- Joins a hydraulic pump stack to a diesel engine's flywheel housing and keeps the pump's shaft in line with the crankshaft.
- Engine side, SAE 5: pilot bore 314.38, 8 deep; eight M10 threads on a 333.4 circle, the first 22.5° from horizontal; housing 360 across.
- Pump side, SAE B: pilot 101.6, 9 long; two M12 bolts, 146 apart on a horizontal line, through a 14 mm flange.
- The pump's shaft reaches 48 beyond its flange face. The coupling's spline lies from 7 to 45 inside the housing's face, and at least 25 must engage.
- The engine gives 28 kW at 3,000 rpm. A separate mount holds up the pump's tail.
- Oil mist and vibration. Yearly need: 150.

Alignment decides this part. Both pilots must share one axis, so the spigot and the pump's bore are turned in one chucking, from a laser-cut disc of S355.

The spigot is 314.3 across and 6 high, which leaves 2 mm under it in the housing. The bore is 101.65, a close fit on the pump's pilot. The flange is 12 thick. The shaft then reaches 36 into the housing and engages 29 of spline, more than the 25 asked.

Eight 11 mm holes take the housing's bolts. The two pump holes are tapped M12 right through flange and spigot, 18 mm in all, so no nuts are needed inside the housing. Torque is no trouble: 28 kW at 3,000 rpm is 89 N m, or 0.6 kN on each pump bolt. The outside matches the housing at 360.

The model, in build123d:

```python
"""Pump adapter. Its spigot and the pump's bore are turned in one chucking"""

from itertools import product as pairs
from math import cos, radians, sin
from build123d import *

def polar(radius, angle, centre=(0, 0)):
    return (centre[0] + radius * cos(radians(angle)), centre[1] + radius * sin(radians(angle)))


def bolt_circle(d, count, start=0, centre=(0, 0)):
    return [polar(d / 2, start + 360 * k / count, centre) for k in range(count)]


def grid(first, second):
    return list(pairs(first, second))


CLEAR = {3: 3.4, 4: 4.5, 5: 5.5, 6: 6.6, 8: 9, 10: 11, 12: 13.5, 16: 17.5, 20: 21}  # clearance holes
BELL_D = 360
ADAPTER_T = 12
SPIGOT_H = 6
BELL_PILOT, BELL_BOLTS = 314.3, bolt_circle(333.4, 8, 22.5)  # SAE 5 flywheel housing
PUMP_PILOT, PUMP_BOLTS = 101.6, bolt_circle(146, 2)  # SAE B pump face
CUT = Mode.SUBTRACT


def half_section(*corners):
    """The sketch of a round piece, from (diameter, z) corners; a third number chamfers that corner."""
    with BuildSketch(Plane.XZ) as shape:
        Polygon(*[(c[0] / 2, c[1]) for c in corners], align=None)
        for c in corners:
            if len(c) > 2:
                chamfer(shape.vertices().sort_by_distance((c[0] / 2, c[1], 0))[0], c[2])
    return shape.sketch


def rod(d, start, end, mode=Mode.ADD):
    """A round boss, or with CUT a hole, in the open part."""
    run = Vector(end) - Vector(start)
    add(Solid.make_cylinder(d / 2, run.length, Plane(origin=start, z_dir=run)), mode=mode)


drilled = True

bore, top = PUMP_PILOT + 0.05, ADAPTER_T + SPIGOT_H
with BuildPart() as p:
    revolve(half_section((bore, 0, 0.5), (BELL_D, 0, 0.5), (BELL_D, ADAPTER_T), (BELL_PILOT, ADAPTER_T), (BELL_PILOT, top, 1), (bore, top, 0.5)), Axis.Z)
    for d, s in (*grid((12,), PUMP_BOLTS), *grid((CLEAR[10],), BELL_BOLTS)) if drilled else ():
        rod(d, (*s, 0), (*s, top), CUT)

result = p.part
```
